- Outer side of one load-wheel leg on a driverless reach truck. With the leg's channel it must keep the leg from twisting.
- Datum: x rearwards from the load axle, y outwards from the channel's back, z from the floor.
- Channel: 150 × 54 × 18 mm, from z = 90 to 240.
- The wheel pushes up with 24 kN at y = 79, a twist of 1.9 kN m.
- A flat sole plate closes the underside from y = 0 to 84.
- Room: x = 152 to 1,320, y up to 140.
- A charging plate sits on the outer face at x = 1,030, z = 179. Its fixings are 110 mm to each side. Two 19 mm cables enter 52 mm to each side and leave through the top at y = 60.
- A scuff strip is held at eight points, x = 218 to 1,268, z = 120.
- Wet cold store; 300 a year.

The channel alone is an open section. Under 1.9 kN m it would twist about 3.7 degrees over 1.16 m. The side therefore has to close a box with it.

I fold it from one 6 mm S355 sheet, 1,162 mm long. The top flange reaches the channel's back. The lower flange stops at y = 84, where the sole plate meets it, so the box can be closed from below. The outer face stands at y = 134. The box encloses about 131 × 144 mm, so the shear stress is 1.9 × 10⁶ / (2 × 18,900 × 6) = 8 MPa.

Laser cutting makes every hole in the flat. Eight M5 threads take the strip and two M6 threads the charging plate, straight in the 6 mm wall. Four 30 mm holes, two in the face and two in the top, pass the cables with room for grommets. The inner bend radius is 10 mm.

The part in CadQuery (millimetres):

```python
"""Far leg side. Here z = 0 is the leg's mid-height, 165 above the floor."""

import cadquery as cq

PLATE = 25
GAP = 4
RAIL_WIDE = 50
RAIL_WALL = 14
OUTER_Y = 400
PAD = 18
SHIM, SHIMS = 1, 3  # shims beside the truck's mast: thickness, and how many are drawn on each side
SLED_Y = OUTER_Y + PAD + SHIMS * SHIM + PLATE
LEG_IN, LEG_OUT, LEG_Z, LEG_TOP, LEG_WALL, LEG_SKIN = SLED_Y + GAP, 638, 90, 240, 18, 6
LEG_WEB, LEG_MID, LEG_HIGH = LEG_IN + RAIL_WIDE - RAIL_WALL + LEG_WALL, (LEG_Z + LEG_TOP) / 2, LEG_TOP - LEG_Z
LEG_SIDE_X = (156, 1318)
LEG_RETURN = 50
LEG_SOLE = LEG_OUT - LEG_WEB - LEG_RETURN
LEG_BEND = 10
LEG_STRIP_X = 743
LEG_STRIP_SCREWS = (8, 150, 30)
CHARGER_X, CHARGER_Z, CONTACT_PITCH = 1030, 179, 104
MEDIUM_HOLE = 30

reach, high = LEG_OUT - LEG_WEB, LEG_HIGH / 2
bend = LEG_BEND + LEG_SKIN

skin = (
    cq.Workplane("YZ", origin=(LEG_SIDE_X[0], 0, 0))
    .moveTo(LEG_SOLE, -high)
    .lineTo(reach - bend, -high)
    .tangentArcPoint((reach, -high + bend), relative=False)
    .lineTo(reach, high - bend)
    .tangentArcPoint((reach - bend, high), relative=False)
    .lineTo(0, high)
    .lineTo(0, high - LEG_SKIN)
    .lineTo(reach - bend, high - LEG_SKIN)
    .tangentArcPoint((reach - LEG_SKIN, high - bend), relative=False)
    .lineTo(reach - LEG_SKIN, -high + bend)
    .tangentArcPoint((reach - bend, -high + LEG_SKIN), relative=False)
    .lineTo(LEG_SOLE, -high + LEG_SKIN)
    .close()
    .extrude(LEG_SIDE_X[1] - LEG_SIDE_X[0])
)

strip_screws = (
    cq.Workplane("XZ", origin=(LEG_STRIP_X, reach, LEG_Z + LEG_STRIP_SCREWS[2] - LEG_MID))
    .rarray(LEG_STRIP_SCREWS[1], 1, LEG_STRIP_SCREWS[0], 1)
    .circle(5 / 2)
    .extrude(10)
)
skin = skin.cut(strip_screws)

# the charging contacts and their two cables
charger = cq.Workplane("XZ", origin=(CHARGER_X, reach, CHARGER_Z - LEG_MID))
charger_screws = charger.rarray(220, 1, 2, 1).circle(6 / 2).extrude(10)
contacts = charger.rarray(CONTACT_PITCH, 1, 2, 1).circle(MEDIUM_HOLE / 2).extrude(10)
cables = (
    cq.Workplane("XY", origin=(CHARGER_X, 60, high))
    .rarray(CONTACT_PITCH, 1, 2, 1)
    .circle(MEDIUM_HOLE / 2)
    .extrude(-10)
)
skin = skin.cut(charger_screws).cut(contacts).cut(cables)

result = skin
```
